Extracted air that may contain flammable gas leaves a cabinet through this spigot, and the building's duct is pushed over it.

Datum: the upper face of the 2 mm steel plate over the fan, on the fan's axis.

- Duct: 125 round to EN 1506. The male end must measure 123.8 to 124.3 outside.
- The cabinet's roof has a 126 mm hole on the same axis. Its top lies 92 above the datum, and at least 40 must stand free above it for the duct.
- The plate's air slots lie within a 116 mm circle and must not be covered.
- The joint to the plate must be gas-tight, since electrical equipment stands around it. It must also conduct to earth.
- It supports the end of the duct. 400 a year.

Ready-made tube rarely comes at 124 mm outside with a thin wall, and the duct standard leaves only half a millimetre. I roll the spigot from a laser-cut strip instead, so the strip's length sets the diameter.

The sheet is 1 mm DC01. Outside it measures 124 mm, in the middle of the permitted range; inside it is 122, which leaves the 116 mm circle of slots open. The straight seam is welded and dressed, as the duct has to slide over it and seal.

The length is 132 mm: 92 to the top of the roof and 40 above. It passes the roof with 1 mm clearance all round, so the roof can be lifted off over it.

The lower end is cut square and welded all round to the plate. That one weld seals the joint, carries the duct and makes the earth path.

The part in FreeCAD (millimetres):

```python
"""Collar tube."""

import FreeCAD as App
import Part
from FreeCAD import Vector

HEIGHT = 1800
THIN = 1
MID = 2
HEADER = 160
SOFFIT = HEIGHT - HEADER
DOOR_TOP = SOFFIT - 3.5
REBATE = 12.5  # the doors lap floor and partition by this
CEILING = DOOR_TOP - REBATE
DECK = CEILING + MID
DUCT_D = 124
DUCT_PROUD = 40
BOX_H = 80
BOX_TOP = DECK + BOX_H
DUCT_Z = BOX_TOP + MID

d = DUCT_D
bore = DUCT_D - 2 * THIN
low = 0
high = HEIGHT + DUCT_PROUD - DUCT_Z

base = Vector(0, 0, low)
outer = Part.makeCylinder(d / 2, high - low, base)
inner = Part.makeCylinder(bore / 2, high - low, base)

result = outer.cut(inner)
Part.show(result)
```
